Two tapping spindles hang in a gear case, and a plate let into its underside keeps their nuts and springs in. Datum: die centre for x and y; the case's underside is z = 0, with the plate above it. Sizes in mm.

- Recess in the case: x −4 to 43, y −20 to 38.5, 13 deep, corner radii 7; M4 threads in its roof at (2.5, 14) and (36.5, 5).
- Strip passes 0.5 below z = 0.
- Spindles at (24, 24.5) and (14.75, −5.75). Round each is a nut, 17 across, with a flange of 29.92 x 20.92 (long side along x, corner radii 6.5) from z 10.5 to 13. It sinks by up to 3.5, and must not turn.
- Under each flange goes a spring, 20 outside, 9.5 long when fitted; it pushes with 11 to 17 N.
- On top of the plate, round each spindle, lies a washer, 25 outside, pressed down with 146 N.
- Oil mist comes through the recess's +x wall at y 24.5 and −5.75, z 8.75, and must reach both nuts.
- The plate comes off for service.
- 12 a year.

Recess and strip fix the envelope: the plate fills the 13 mm depth, stays flush below, and is 0.04 mm smaller all round so that it drops out by hand.

Each spindle needs a stepped hole. It is 17.5 mm right through for the nut, then 20.5 mm from 1 mm up for the spring, then a flange pocket from z = 7 mm, deep enough for the 3.5 mm of sinking. The spring stands on a ledge only 1 mm thick and 1.5 mm wide, and the pockets leave outer walls of 3.5 to 4 mm. I therefore use C45, milled from both sides.

The washers are 25 mm across and the pockets 21 mm wide, so each washer still rests on both long sides of its pocket.

Two 2.5 mm holes, drilled from the +x edge, carry the mist to the nuts. Screws are countersunk, because nothing may stand out towards the strip. With both nuts sunk, the washers' 292 N and the springs' 34 N give each M4 screw 163 N.

The part in CadQuery (millimetres):

```python
"""Keeper plate."""

import cadquery as cq


def station(number, offset=(0, 0)):
    return PILOT_X + offset[0], FIRST_Y - number * FEED + offset[1]


CLEARANCE = {3: 3.4, 4: 4.5, 5: 5.5, 8: 9, 12: 13.5}
PLAY = 0.04
LIFT = 3
FEED, FIRST_Y, PILOT_X = 16.75, 125, 24
SMALL = (-9.25, 3.25)  # the second spindle, from its feed station
SPINDLES = [station(6), station(8, SMALL)]
SPINDLE_Z = 6
NOSE_L = 5.5
KEEPER_X, KEEPER_Y = (-4, 43), (-20, 38.5)
KEEPER_T, KEEPER_R, KEEPER_FLOOR, KEEPER_HOLE_D, COUNTERSINK_D = 13, 7, 1, 17.5, 9.2
KEEPER_SCREWS = [(2.5, 14), (36.5, 5)]
FLANGE_L = 30
FLANGE_W = 21
FLANGE_T = 2.5
FLANGE_R = 6.5
FLANGE_Z = KEEPER_T - FLANGE_T
FOLLOW_SPRING_HOLE = 20.5
MIST_Z, MIST_D = SPINDLE_Z + NOSE_L / 2, 2.5
STRIP_ROOM = 0.5
FLOAT_TRAVEL = LIFT + STRIP_ROOM

plate = (
    cq.Workplane("XY")
    .center(sum(KEEPER_X) / 2, sum(KEEPER_Y) / 2)
    .rect(KEEPER_X[1] - KEEPER_X[0] - 2 * PLAY, KEEPER_Y[1] - KEEPER_Y[0] - 2 * PLAY)
    .extrude(KEEPER_T)
    .edges("|Z")
    .fillet(KEEPER_R)
)

spindle_holes = cq.Workplane("XY").pushPoints(SPINDLES).circle(KEEPER_HOLE_D / 2).extrude(KEEPER_T)
spring_holes = (
    cq.Workplane("XY", origin=(0, 0, KEEPER_FLOOR))
    .pushPoints(SPINDLES)
    .circle(FOLLOW_SPRING_HOLE / 2)
    .extrude(KEEPER_T - KEEPER_FLOOR)
)
plate = plate.cut(spindle_holes).cut(spring_holes)

for x, y in SPINDLES:
    nut_pocket = (
        cq.Workplane("XY", origin=(x, y, FLANGE_Z - FLOAT_TRAVEL))
        .rect(FLANGE_L, FLANGE_W)
        .extrude(FLANGE_T + FLOAT_TRAVEL)
        .edges("|Z")
        .fillet(FLANGE_R)
    )
    mist_way = (
        cq.Workplane("YZ", origin=(x, y, MIST_Z))
        .circle(MIST_D / 2)
        .extrude(KEEPER_X[1] - x)
    )
    plate = plate.cut(nut_pocket).cut(mist_way)

# The screws enter from below; y runs backwards on the underside
underside = cq.Workplane(cq.Plane(origin=(0, 0, 0), xDir=(1, 0, 0), normal=(0, 0, -1)))
plate = (
    plate.copyWorkplane(underside)
    .pushPoints([(x, -y) for x, y in KEEPER_SCREWS])
    .cskHole(CLEARANCE[4], COUNTERSINK_D, 90)
)

result = plate
```
